Two of these a year close the sides of a robot's pelvis, a box of thin decks that carries the swaying torso.

- Decks lie above and below, 28 mm apart and 210 mm from front to back. Datum: the middle of their length, at their side edge.
- From below, 4 mm wood screws come through the lower deck at y = ±45, 9 mm in from the edge, and reach 20 mm into the part.
- From above, 4 mm screws that hold the torso's supports come through at y = ±84, also 9 mm in, and reach 16 mm.
- Two 3.5 mm anchor screws enter the outer side at mid-height, y = ±94, 13 mm deep.
- Inward, the space is free for 25 mm from the edge.
- Load: the torso's 11 kg, leaning 76 mm over supports 254 mm apart, puts up to 86 N on one side.
- Dry halls, damp van.

This piece is a spacer, a screw ground and a glue face in one. Planed pine does all three and holds wood screws far better than the edge of a thin deck.

It stands 28 mm high between the decks and runs their full 210 mm, so it backs both along their whole edge; it is glued to the lower one and screwed to the upper. I make it 18 mm wide, which puts the screws 9 mm in from the edge on its centre line, with equal wood on both sides. The 86 N is small against that glued seat.

The four vertical holes are 2.8 mm pilots drilled right through, so one pass in the jig serves screws from above and below. The side pilots are 2.5 mm and 14 mm deep. They lie 10 mm along from the nearest vertical holes, so the screws don't meet. The ends are sawn square and the long edges keep their planed 1 mm radius.

The part in FreeCAD (millimetres):

```python
"""Upper outer rail. The origin is its middle: 9 mm in from the decks' side edge and 14 mm above the lower deck; x points outward, z up."""

import FreeCAD as App
import Part
from FreeCAD import Vector

X = Vector(1, 0, 0)
Z = Vector(0, 0, 1)
BOTH = (1, -1)
STRIP = 28
THICK = 18
EASE = 1  # radius of a planed edge
BOARD = 12
PILOT = {2.9: 2.1, 3: 2.1, 3.5: 2.5, 4: 2.8, 5: 3.5}  # by the screw's diameter
PELVIS_D = 210
STACK_SCREW_Y = 45
SIDE_SCREW_Y = 94
CLEAT_Y = PELVIS_D / 2 - BOARD - THICK / 2


def timber(w, h, start, end, ease=EASE):
    """A planed length along y; w lies along z, h along x."""
    blank = Part.makeBox(h, end - start, w, Vector(-h / 2, start, -w / 2))
    long_edges = [e for e in blank.Edges if abs(e.BoundBox.YLength - (end - start)) < 0.01]
    return blank.makeFillet(ease, long_edges)


def drill(shape, points, face, d, depth=None):
    """Holes square to a face: through or blind."""
    holes = []
    for p in points:
        if depth is None:
            reach = shape.BoundBox.DiagonalLength
            holes.append(Part.makeCylinder(d / 2, 2 * reach, Vector(*p) + face * reach, face * -1))
        else:
            holes.append(Part.makeCylinder(d / 2, depth, Vector(*p), face * -1))
    return shape.cut(holes)


part = timber(STRIP, THICK, -PELVIS_D / 2, PELVIS_D / 2)
part = drill(part, [(0, s * y, 0) for s in BOTH for y in (STACK_SCREW_Y, CLEAT_Y)], Z, PILOT[4])
part = drill(part, [(THICK / 2, s * SIDE_SCREW_Y, 0) for s in BOTH], X, PILOT[3.5], 14)

result = part
Part.show(result)
```
